- Holds a servo motor in a robot's elbow and lets its belt be tensioned.
- Datum: motor axis in its nominal place; u points away from the driven pulley, v across.
- Motor: 60 mm square flange, pilot 50 × 3 mm, four 5.5 mm holes on a 70 mm circle at 45°, open from behind; 1.75 kg. The shaft points through the plate.
- Elbow: a milled recess, 68 mm wide from u −32.5 and 144 mm wide from u −20, open to u 56. Its inside corners have an 11 mm radius. Its floor has a 60 mm opening for the motor's pulley and, under the motor's four holes, pockets of 8.5 mm, 2 mm deep, for the screws' ends. Tapping bosses lie at u −9 and 22, v ±44. The motor's face lies 5 mm above the recess floor.
- Belt: 101.7 mm between centres, 135 N working pull at the motor's peak.
- Spatter and dust on the motor's side, a dry belt case on the other.
- 1,500 a year.

The plate is a flat adapter between a square motor and four bosses that stand wider than it. I laser-cut it from S235, and the given height makes it 5 mm thick.

The motor's holes are reached only from behind, so the plate itself has four M5 threads on the 70 mm circle. A 50.4 mm hole clears the pilot. Toward the driven pulley the plate narrows from 106 to 66 mm, as the recess does.

Four slots for M5 screws run along u and give 1.5 mm each way. Outward, all of that is free to tension the belt. Inward, the recess stops the plate after 0.5 mm, which is little slack for laying the belt in; that step has to be tried.

Four M5 at about 6 kN each and 0.15 friction grip with 3.6 kN, against a belt pull of 135 N plus its tension. The plate is tumbled and zinc plated.

The model, in FreeCAD:

```python
"""J4 motor plate."""

import math
import FreeCAD as App
import Part
from FreeCAD import Vector

CLEAR = {3: 3.4, 4: 4.5, 5: 5.5, 6: 6.6, 8: 9, 10: 11, 12: 13.5, 16: 18}


def polar(r, angle, centre=(0, 0)):
    return centre[0] + r * math.cos(math.radians(angle)), centre[1] + r * math.sin(math.radians(angle))


def ring(pcd, count, start=0):
    return [polar(pcd / 2, start + 360 * k / count) for k in range(count)]


def outline(corners):
    """A closed wire of lines and arcs through corners (u, v, radius)."""
    turns = []
    for k, (u, v, r) in enumerate(corners):
        here = Vector(u, v, 0)
        back, on = [(Vector(*corners[i % len(corners)][:2], 0) - here).normalize() for i in (k - 1, k + 1)]
        half = math.acos(back.dot(on)) / 2
        middle = here + (back + on).normalize() * (r / math.sin(half) - r)
        turns.append((here + back * (r / math.tan(half)), middle, here + on * (r / math.tan(half))))
    edges = []
    for (start, middle, end), following in zip(turns, turns[1:] + turns[:1]):
        edges.append(Part.Arc(start, middle, end).toShape())
        if (following[0] - end).Length > 1e-6:
            edges.append(Part.LineSegment(end, following[0]).toShape())
    return Part.Wire(edges)


def slot(u, v, d, length):
    """A closed wire round a slot along x, length between the centres of its ends."""
    r, h = d / 2, length / 2
    a, b = Vector(u - h, v - r, 0), Vector(u + h, v - r, 0)
    c, e = Vector(u + h, v + r, 0), Vector(u - h, v + r, 0)
    return Part.Wire([
        Part.LineSegment(a, b).toShape(),
        Part.Arc(b, Vector(u + h + r, v, 0), c).toShape(),
        Part.LineSegment(c, e).toShape(),
        Part.Arc(e, Vector(u - h - r, v, 0), a).toShape(),
    ])


SERVO_4_PILOT = 50
SERVO_4_PCD = 70
SERVO_4_M = 5

J4_PLATE_T = 5
J4_MOTOR_BOLTS = ring(SERVO_4_PCD, 4, 45)
J4_PLATE_BOLTS = [(u, v) for u in (-9, 22) for v in (-44, 44)]
J4_PLATE = [(-32, -33, 10), (-19, -33, 2.5), (-19, -53, 5), (34, -53, 5), (34, 53, 5), (-19, 53, 5), (-19, 33, 2.5), (-32, 33, 10)]

plate = Part.Face(outline(J4_PLATE)).extrude(Vector(0, 0, J4_PLATE_T))

holes = [Part.makeCylinder((SERVO_4_PILOT + 0.4) / 2, J4_PLATE_T + 2, Vector(0, 0, -1))]
for u, v in J4_MOTOR_BOLTS:
    holes.append(Part.makeCylinder(SERVO_4_M / 2, J4_PLATE_T + 2, Vector(u, v, -1)))
for u, v in J4_PLATE_BOLTS:
    face = Part.Face(slot(u, v, CLEAR[5], 3))
    holes.append(face.translated(Vector(0, 0, -1)).extrude(Vector(0, 0, J4_PLATE_T + 2)))

result = plate.cut(holes)
Part.show(result)
```
